- Closes the underside of a machine cabinet below a motor and its belt: hands stay out, cooling air gets in.
- Datum: the cabinet's left end for x, its centreline for y.
- It lies on two lengthwise tubes whose inner edges are at y ±113, and on two cross tubes at x 195 to 235 and 372 to 412.
- Four M10 studs rise through it at x 215 and 392, y ±95, each with a nut to spare.
- Free room: x 40 to 590, y ±129; at x 485 to 530 only to y +124, where an earth screw and its wire stand on the rear tube.
- The belt runs at x 445, about 100 mm above. The motor draws its air at about x 140.
- Load: a hand pushed up from below. Indoors, sometimes damp.
- 12 needed a year.

A flat sheet of 546 x 240 mm covers the gap between the long tubes and laps each by 7 mm. The four studs pass through 11 mm holes and their nuts hold its middle. The studs alone don't hold its ends down: a hand that pushes up with 100 N at the right end, 196 mm from the studs, then lifts it by about 53 mm and stresses it to 218 MPa, above the sheet's yield point of about 190 MPa, and can reach the belt. So the last 20 mm at each end are widened to y ±126 and have 4.5 mm holes at x 52 and 578, y ±121, for four M4 x 12 screws into rivet nuts in the long tubes. I ask the tubes' designer for these four M4 rivet nuts, set flush in 6 mm holes in the top walls.

With the screws in, the middle of an end can rise by about 11 mm: by then the 0.5 mm of play in each hole is used up and the sheet is taut between its screws (√(121.5² − 121²) = 11). That lets in a fingertip but no hand, and the belt is more than 160 mm from there.

Air comes through two fields of eight slots, each slot 120 x 8 mm: about 150 cm² in all. One field lies at x 60 to 180, under the motor's intake; the other at x 243 to 363, between the cross tubes, so no tube blocks a slot. The slots end more than 70 mm short of the belt, and the sheet below the belt is closed.

I take 1.5 mm aluminium 5052. It weighs about 0.5 kg and needs no paint in a damp room. Holes and slots are laser-cut in one go with the outline; the outer edges are then broken on the mill.

CAD program (CadQuery, mm):

```python
"""Floor guard."""

import cadquery as cq

GUARD_X, GUARD_HALF, GUARD_T, GUARD_VENT_X = (42, 588), 120, 1.5, (120, 303)
GUARD_EARS, GUARD_EAR_HALF, GUARD_SCREW_Y = ((42, 62), (568, 588)), 126, 121  # the ends are screwed to the long tubes, so that no hand lifts them
JACK_X, JACK_Y = (215, 392), 95
CLEAR = {3: 3.4, 4: 4.5, 5: 5.5, 6: 6.6, 8: 9, 10: 11, 12: 13.5, 16: 16.5}
SIDES = (-1, 1)


def plate(x, half):
    """A plate that lies on z = 0, from x[0] to x[1] and half to each side."""
    return (
        cq.Workplane("XY")
        .moveTo(sum(x) / 2, 0)
        .rect(x[1] - x[0], 2 * half)
        .extrude(GUARD_T)
    )


JACKS = [(x, s * JACK_Y) for x in JACK_X for s in SIDES]
GUARD_SCREWS = [(sum(x) / 2, s * GUARD_SCREW_Y) for x in GUARD_EARS for s in SIDES]
VENTS = [(x, 20 * i - 70) for x in GUARD_VENT_X for i in range(8)]

guard = plate(GUARD_X, GUARD_HALF)
for ear in GUARD_EARS:
    guard = guard.union(plate(ear, GUARD_EAR_HALF).edges("|Z").fillet(3))

guard = (
    guard
    .pushPoints(GUARD_SCREWS).circle(CLEAR[4] / 2).cutBlind(GUARD_T)
    .pushPoints(JACKS).circle(CLEAR[10] / 2).cutBlind(GUARD_T)
    .pushPoints(VENTS).slot2D(120, 8).cutBlind(GUARD_T)
)

result = guard
```
